In a towing tank, a model hull sits on the front of a long horizontal sting. This part is the upright between the sting's clamp and the beam above. It pierces the water surface.

- Datum: the sting's axis. The clamp body, 70 mm in diameter with a 1 mm edge chamfer, ends in a shoulder 40 mm above it. The seat in the top plate, 130 × 76 mm, has its floor at 324 mm. Both are stainless, and their spigot and seat will be machined to suit this part.
- Side load: 100 N on the sting's axis, 1,130 mm ahead of the upright.
- With the hull hanging in air, the pitching moment is about 105 N m.
- Twist must stay below 0.1°, since it falsifies the hull's heading.
- Fresh water to 222 mm above the datum, towed at up to 2 m/s from any side within 30°.
- Quantity: two a year.

Twist decides the section. The side load puts 100 N × 1.13 m = 113 N m of torsion into the upright. A round tube is stiff in torsion and behaves alike as the flow direction changes.

Stock tube of 60.3 × 4 mm twists 0.04° over its 284 mm length. Bending in air gives 105 N m ÷ 9,340 mm³ = 11 MPa, so strength is no issue.

The diameter also leaves nearly 4 mm of flat shoulder on the 70 mm clamp body for a fillet weld. Stainless steel 316 matches both neighbours for welding and needs no paint at the waterline.

The piece is only sawn square to length. Accuracy comes later, when the ends of the welded strut are machined.

CAD program (FreeCAD, mm):

```python
"""Strut tube. z = 0 is its lower end, on the clamp body's shoulder, 40 mm above the sting's axis; z is up."""

import FreeCAD as App
import Part
from FreeCAD import Vector


WELD_PLAY = 0.4
HULL_D = 114.3
AXIS_Z = HULL_D / 2
ELBOW_H = 40
STRUT_D, STRUT_WALL = 60.3, 4
BEAM_H = 60
BEAM_Z = AXIS_Z + 380
BEAM_BOTTOM = BEAM_Z - BEAM_H / 2
PAD_T = 14
STRUT_PLATE_T = 14
STRUT_SEAT = (STRUT_D + WELD_PLAY, 2)
STRUT_PLATE_Z = BEAM_BOTTOM - PAD_T - STRUT_PLATE_T
STRUT_L = STRUT_PLATE_Z + STRUT_SEAT[1] - AXIS_Z - ELBOW_H


d = STRUT_D
wall = STRUT_WALL
length = STRUT_L

result = Part.makeCylinder(d / 2, length).cut(Part.makeCylinder(d / 2 - wall, length))
Part.show(result)
```
